Two suction-cup carriers each float on four sliding stems, so that the cups settle evenly on the glass. Measured from the back end of its guide, each stem runs in a guide 65 mm long, with a PTFE-lined bush of 19.11 mm bore and 19 mm length near either end. The carrier's underside is 130.2 mm away, with a 2.5 mm washer beneath it, and is held by an M10 screw; at the back another M10 screw holds a cap that stops the stem flush with the guide. Travel is 20 mm, against a spring of 22 mm bore round the stem. When the pane stands upright, each stem carries about 740 N sideways at the carrier. Rain and dust reach it, and 1,200 are needed a year.

The stem is a bearing surface in the open, so it is cut from hardened and chromed 19.05 mm shaft, which suits the PTFE bushes as it comes. Only the ends are machined: faced to 127.7 mm, chamfered by 1 mm so that they don't cut the linings, and tapped.

That length fills the distance from the guide's back end to the washer. The cap therefore meets the guide just as the carrier reaches its outer position, and the stem needs no shoulder or groove.

The side load acts some 65 mm beyond the guide: 740 × 65 = 48 N m. On the solid section that is 71 MPa, low for this steel. The spring has about 1.5 mm of room all round.

Both ends have the same M10 thread, 20 mm deep, so the stem can go in either way round. The drilled holes end about 75 mm apart, which leaves the part in the guide's mouth solid.

The part in OpenSCAD (millimetres):

```openscad
// Stem.

$fn = 96;

T5 = 4.76;
T10 = 9.53;
T13 = 12.7;
PIN_TAP = 10;
PIN_TAP_DEPTH = 20;
PIN_DRILL_DEPTH = 24;
PITCH = 1.5;
SLEEVE = [63.5, 88.9, T5];  // slides on the cup beam and carries the stems' guides
BEAM = [76.2, 50.8, T5];
BEAM_Z = T13 + BEAM[1] / 2;
RISER = [76.2, 25.4, 3];
STEM_PLATE_Z = BEAM_Z + SLEEVE[0] / 2 + RISER[1];
CARRIER_Z = 170;
STEM_D = 19.05;
STEM_GUIDE = [31.75, 65];
SEAT_WASHER = [10.5, 30, 2.5];
GUIDE_FOOT = STEM_PLATE_Z + T10 - STEM_GUIDE[1];

function reversed(points) = [for (i = [len(points) - 1 : -1 : 0]) points[i]];

// The half section of a pin's tapped end at z, from its mouth to the drill's point.
function tapped_end(z, way, d = PIN_TAP, thread = PIN_TAP_DEPTH, depth = PIN_DRILL_DEPTH) =
    let (core = (d - PITCH) / 2)
    [
        [d / 2, z],
        [d / 2, z + way * thread],
        [core, z + way * thread],
        [core, z + way * depth],
        [0, z + way * (depth + 0.6 * core)]
    ];

// A piece turned about Z from its half section, [radius, z].
module turned(profile) {
    rotate_extrude()
        polygon(profile);
}

diameter = STEM_D;
length = CARRIER_Z - SEAT_WASHER[2] - GUIDE_FOOT;

r = diameter / 2;

turned(concat(
    [[r - 1, 0], [r, 1], [r, length - 1], [r - 1, length]],
    tapped_end(length, -1),
    reversed(tapped_end(0, 1))
));
```
